Between the second gear of a hobby servo and its output turns this compound gear, free on a fixed 1.5 mm steel pin. Heights count from its lower face, which rests on another turning gear.

It must:
- take its drive from a 9-tooth pinion, module 0.45, 20°, shift +0.45, teeth thickened 0.05, 9 mm to one side, z 4.2–8.05, at 3.44:1;
- drive a 28-tooth wheel, module 0.6, 25°, shift −0.3, teeth thickened 0.03, 11.4 mm to the opposite side, z −0.2 to 4.3;
- pass a hub 9.8 across on the 9 mm axis, up to z 2.8, and a shaft 7.2 across on the 11.4 mm axis, above z 4.3;
- stay below the cover's boss at z 8.4;
- carry 0.34 N m when the servo stalls at 6.6 V;
- add little free play, and run in silicone grease.

100,000 a year, at a cost that rules out metal.

The driven wheel has to lie high and the driving pinion low, so the gear stands with its 31-tooth wheel on top and its 10-tooth pinion pointing down. The wheel starts at z 4.6, 0.3 mm above the output wheel that it overlaps.

With the losses of its mesh, the pinion carries 0.34/0.003 = 113 N, and the wheel 0.34/0.007 = 49 N. PA6 with 30% glass, injection moulded, takes this. The wheel's teeth are thinned by 0.08 mm to make room for the thicker teeth of their pinion, which brings them to an estimated 104 MPa against about 110. That is the closest margin here and needs a test.

The pinion is 7.4 mm across and clears the neighbouring hub by almost 0.4 mm. A recess 1.5 mm deep between hub and rim evens out the wheel's thickness, and gives the gates a place where their stubs touch nothing. The 1.53 mm bore runs the full 8.1 mm, which keeps the gear from tilting on its pin.

The part in CadQuery (millimetres):

```python
"""Third gear."""

import math
import cadquery as cq

RUN_PLAY = 0.03
INSIDE_R = 0.4
STAGE_3 = (0.45, 9, 31, (20, 0.45, 1, -0.05, 0.08))  # root stress in pinion and wheel, stalled at 6 V: 46 and 94 MPa; the plain pinion takes thickness from the filled wheel
STAGE_4 = (0.6, 10, 28, (25, 0.3, 0.9, 0.06, -0.03))  # likewise at 6 V: 75 and 81 MPa, both filled
PIN_D, PIN_CHAMFER = 1.5, 0.15
GEAR_3_PINION, GEAR_3_FACE = 4.6, 3.5
GEAR_3_RIM_D, GEAR_3_HUB_D, GEAR_3_RECESS = 9.8, 4.4, 1.5


def polar(r, angle):
    return r * math.cos(angle), r * math.sin(angle)


def teeth(stage, wheel, z=0):
    """Involute outline of a stage's wheel or pinion at height z, with round roots and a tooth on +x."""
    module, count = stage[0], stage[2 if wheel else 1]
    pressure_angle, pinion_shift, pinion_addendum, off_pinion, off_wheel = stage[3]
    shift, thinning, addendum = (-pinion_shift, off_wheel, 1) if wheel else (pinion_shift, off_pinion, pinion_addendum)
    alpha, pitch_r, step = math.radians(pressure_angle), module * count / 2, 2 * math.pi / count
    base_r, tip_r, root_r = pitch_r * math.cos(alpha), pitch_r + module * (addendum + shift), pitch_r - module * (1.25 - shift)
    foot_r = max(base_r, root_r + 0.3 * module)
    middle_r = (foot_r + tip_r) / 2

    def flank(r, side, turned=0):
        lean = math.acos(base_r / r)
        half = (math.pi / 2 + 2 * shift * math.tan(alpha) - thinning / module) / count + math.tan(alpha) - alpha - math.tan(lean) + lean
        return polar(r, turned + side * half)

    outline = cq.Workplane("XY", origin=(0, 0, z)).moveTo(*flank(foot_r, -1))
    for k in range(count):
        turned = k * step
        outline = (
            outline.threePointArc(flank(middle_r, -1, turned), flank(tip_r, -1, turned))
            .lineTo(*flank(tip_r, 1, turned))
            .threePointArc(flank(middle_r, 1, turned), flank(foot_r, 1, turned))
            .threePointArc(polar(root_r, turned + step / 2), flank(foot_r, -1, turned + step))
        )
    return outline.close()


def pin_bore(z0, z1):
    """A gear's running bore with a lead-in at each end."""
    r, lead = (PIN_D + RUN_PLAY) / 2, PIN_CHAMFER
    return (
        cq.Workplane("XZ")
        .polyline([(0, z0), (r + lead, z0), (r, z0 + lead), (r, z1 - lead), (r + lead, z1), (0, z1)])
        .close()
        .revolve(360, (0, 0), (0, 1))
    )


# Wheel on top, cored between hub and rim, where its gates lie; the pinion points down and rests on the turning gear below
top = GEAR_3_PINION + GEAR_3_FACE
floor = top - GEAR_3_RECESS
draft = GEAR_3_RECESS * math.tan(math.radians(10))
recess = (
    cq.Workplane("XZ")
    .polyline([
        (GEAR_3_HUB_D / 2, top),
        (GEAR_3_HUB_D / 2 + draft, floor),
        (GEAR_3_RIM_D / 2 - draft, floor),
        (GEAR_3_RIM_D / 2, top),
    ])
    .close()
    .revolve(360, (0, 0), (0, 1))
    .faces("<Z")
    .edges("%CIRCLE")
    .fillet(INSIDE_R)
)

result = (
    teeth(STAGE_4, wheel=False)
    .extrude(GEAR_3_PINION)
    .union(teeth(STAGE_3, wheel=True, z=GEAR_3_PINION).extrude(GEAR_3_FACE))
    .cut(recess)
    .cut(pin_bore(0, top))
)
```
